Design the driven wheel of a robot's vertical axis. It hangs under a rotary ball-screw nut and takes a 10 mm wide GT belt of 3 mm pitch from a 40-tooth motor pulley, at a reduction of 1.5:1.

Distances run from the nut's lower face. The nut's hub is 39 mm across and rises 11 mm to a fixed ring, whose screw heads hang 2.2 mm down on a 64 mm circle. Four M5 threads lie in the face on a 31 mm circle, and a 20 mm shaft passes through. The belt's middle is 1.3 mm above the face. Another wheel's rim turns 6.8 mm below it; inside 47 mm across, there is room down to 8.2 mm. The belt must not wander into either neighbour. Torque peaks at 1.5 N m, speed at 3,300 rpm. Yearly need: 600.

1.5 × 40 gives 60 teeth, 56.5 mm across the tips. The toothed part is 11 mm wide, half a millimetre more than the belt on each side. It reaches 6.8 mm up over the hub, which centres it, and 4.2 mm below the nut's face as a solid web for the four M5 screws.

The belt needs guiding at both edges, but toothed bar cannot have flanges of its own. The wheel is therefore sawn from 6061 bar and turned with a thin lip on each face, 44 mm inside and 46 mm outside. A bought steel flange, 60 mm across and 0.8 mm thick, slips over each lip, which is then rolled out to 47.6 mm to hold it. This takes no screws and only 1.3 mm of height a side. The lower lip clears the next wheel by 1.3 mm, and the upper flange clears the fixed screw heads by 0.9 mm.

The M5 heads stand inside the lower lip, over the open middle of the wheel below.

The part in CadQuery (millimetres):

```python
"""Lift pulley, drawn upside down: z = 0 is the nut's lower face, and z counts downward from it."""

import math
import cadquery as cq

CLEAR = {3: 3.4, 4: 4.5, 5: 5.5, 6: 6.6, 8: 9.0, 10: 11.0}
LEAD_IN = 0.5

SCREW_NUT = {"length": 48, "hub": 39, "hub_l": 11, "tail": 39, "pcd": 31, "screws": 4}
LIFT_BELT = {"length": 396, "width": 10, "driver": 40, "driven": 60, "z": 278.3}
BELT_PITCH = 3
BELT_LAND = 0.38
TOOTH_DEPTH, TOOTH_R, TOOTH_BLEND = 1.15, 0.87, 0.35  # the belt's round tooth fills the pulley's groove without play
PULLEY_FLANGE = 0.8
PULLEY_BORE = 22


def pitch_radius(teeth):
    return teeth * BELT_PITCH / (2 * math.pi)


def tip_radius(teeth):
    return pitch_radius(teeth) - BELT_LAND


LIFT_PULLEY = (6.8, 4.2, 4.2)
FLANGE_SEAT = 46
LIP_BORE = 44
ROLLED_LIP = (47.6, 0.5)


def turned(*profile):
    """Revolves a profile of (diameter, z) about the upright axis."""
    points = [(d / 2, z) for d, z in profile]
    return cq.Workplane("XZ").polyline(points).close().revolve(360, (0, 0), (0, 1))


def seat(d, mouth, floor):
    """A bore with a lead-in at its mouth."""
    way = math.copysign(LEAD_IN, floor - mouth)
    return turned((0, mouth), (d + 2 * LEAD_IN, mouth), (d, mouth + way), (d, floor), (0, floor))


def toothed_blank(teeth, z0, z1, phase=0.0):
    """Round grooves with blended tips; a tooth stands at the angle phase."""
    r = tip_radius(teeth)
    grooves = (
        cq.Workplane("XY", origin=(0, 0, z0))
        .polarArray(r - TOOTH_DEPTH + TOOTH_R, 0, 360, teeth)
        .circle(TOOTH_R)
        .extrude(z1 - z0)
    )
    return (
        cq.Workplane("XY", origin=(0, 0, z0))
        .circle(r)
        .extrude(z1 - z0)
        .cut(grooves)
        .edges("|Z")
        .fillet(TOOTH_BLEND)
        .rotate((0, 0, 0), (0, 0, 1), phase + 180 / teeth)
    )


def nut_pulley(belt, nut, skirt, web, height):
    """The web lies on the nut's face at z = 0, and the skirt centres on its hub."""
    bore = cq.Workplane("XY").circle(PULLEY_BORE / 2).extrude(height)
    screws = (
        cq.Workplane("XY")
        .polarArray(nut["pcd"] / 2, 0, 360, nut["screws"])
        .circle(CLEAR[5] / 2)
        .extrude(web)
    )
    return (
        toothed_blank(belt["driven"], -skirt, height)
        .cut(seat(nut["hub"], -skirt, 0))
        .cut(bore)
        .cut(screws)
    )


def lipped_pulley(d, height):
    """The lift pulley with a lip on each face, which is d across and so high beyond its flange."""
    pulley = nut_pulley(LIFT_BELT, SCREW_NUT, *LIFT_PULLEY)
    for face, way in ((-LIFT_PULLEY[0], -1), (LIFT_PULLEY[2], 1)):
        back, end = face + way * PULLEY_FLANGE, face + way * (PULLEY_FLANGE + height)
        pulley = pulley.union(
            turned((LIP_BORE, face), (FLANGE_SEAT, face), (FLANGE_SEAT, back), (d, back), (d, end), (LIP_BORE, end))
        )
    return pulley


result = lipped_pulley(*ROLLED_LIP)
```
